- One of four hangers that lock a foam lid to the hull of a small floating robot.
- Datum: the axis of an M4 thumb screw that comes in horizontally through the hull wall. Zero depth is the inner end of a nylon bush, 8 mm across, in that wall.
- The screw reaches 5 mm past zero and is undone often.
- The lid's flat foam underside is 35.5 mm above the axis. It is free from zero to 23 mm inward.
- A fan's flange begins 18 mm to one side of the axis.
- Load: the 3 kg robot is lifted by its lid. Allow 15 N downward here, as if two hangers took it all.
- Damp air, up to about 45 °C.
- 80 a year.

Foam is the weak neighbour, so the bond comes first. The pad is 28 x 20 mm and 1.2 mm thick. With 15 N acting 10 mm from the pad's middle, the glue line sees 15 / 560 + 150 / 1,867 = 0.11 MPa, which polystyrene foam can take.

A leg 11 mm wide and 2.5 mm thick hangs from the pad to the screw. A thin gusset ties it to the pad's inner end, so the offset load does not bend the leg alone.

At the screw the leg grows into a boss 7 mm deep. It holds a brass M4 insert, since threads cut in nylon would wear with frequent use. The insert's bore is 5 mm and leaves 3 mm of wall. The leg's outer face meets the bush, so the screw clamps plastic on plastic and never squeezes the foam.

Pad, gusset and boss point in different directions. Nylon powder printing makes them in one piece without a tool.

CAD program (FreeCAD, mm):

```python
"""Lid lug. Hangs from the lid inside the hull wall, with y up; its screw comes from +z."""

import FreeCAD as App
import Part
from FreeCAD import Vector

LID_TOP = 273
LID_T = 11.5
LUG_Z = 226
LUG_PAD = (28, 20, 1.2)
LUG_LEG = (11, 2.5)
LUG_BOSS = 7
LID_BUSH_BORE = 4.3

(width, t), top = LUG_LEG, LID_TOP - LID_T - LUG_Z
r = width / 2

arc = Part.Arc(Vector(-r, 0, 0), Vector(0, -r, 0), Vector(r, 0, 0)).toShape()
sides = Part.makePolygon([Vector(r, 0, 0), Vector(r, top, 0), Vector(-r, top, 0), Vector(-r, 0, 0)])
leg = Part.Face(Part.Wire([arc] + sides.Edges)).extrude(Vector(0, 0, -t))
# the chamfer runs on from the arc along the tangent sides
rim = [e for e in leg.Edges if isinstance(e.Curve, Part.Circle) and abs(e.CenterOfMass.z) < 1e-6]
leg = leg.makeChamfer(1, rim)

boss = Part.makeCylinder(r, LUG_BOSS - t, Vector(0, 0, -LUG_BOSS))
pad = Part.makeBox(LUG_PAD[0], LUG_PAD[2], LUG_PAD[1],
                   Vector(-LUG_PAD[0] / 2, top - LUG_PAD[2], -LUG_PAD[1]))

x = -LUG_PAD[2] / 2
gusset = Part.Face(Part.makePolygon([
    Vector(x, 0, -t),
    Vector(x, 0, -LUG_BOSS),
    Vector(x, top, 2 - LUG_PAD[1]),
    Vector(x, top, -t),
    Vector(x, 0, -t),
])).extrude(Vector(LUG_PAD[2], 0, 0))

lug = leg.fuse(boss).removeSplitter()
lug = lug.fuse(pad).removeSplitter()
lug = lug.fuse(gusset).removeSplitter()
lug = lug.cut(Part.makeCylinder(2.5, 6, Vector(0, 0, -6)))  # for an insert M4
lug = lug.cut(Part.makeCylinder(LID_BUSH_BORE / 2, LUG_PAD[1], Vector(0, 0, -LUG_PAD[1])))

result = lug.removeSplitter()
Part.show(result)
```
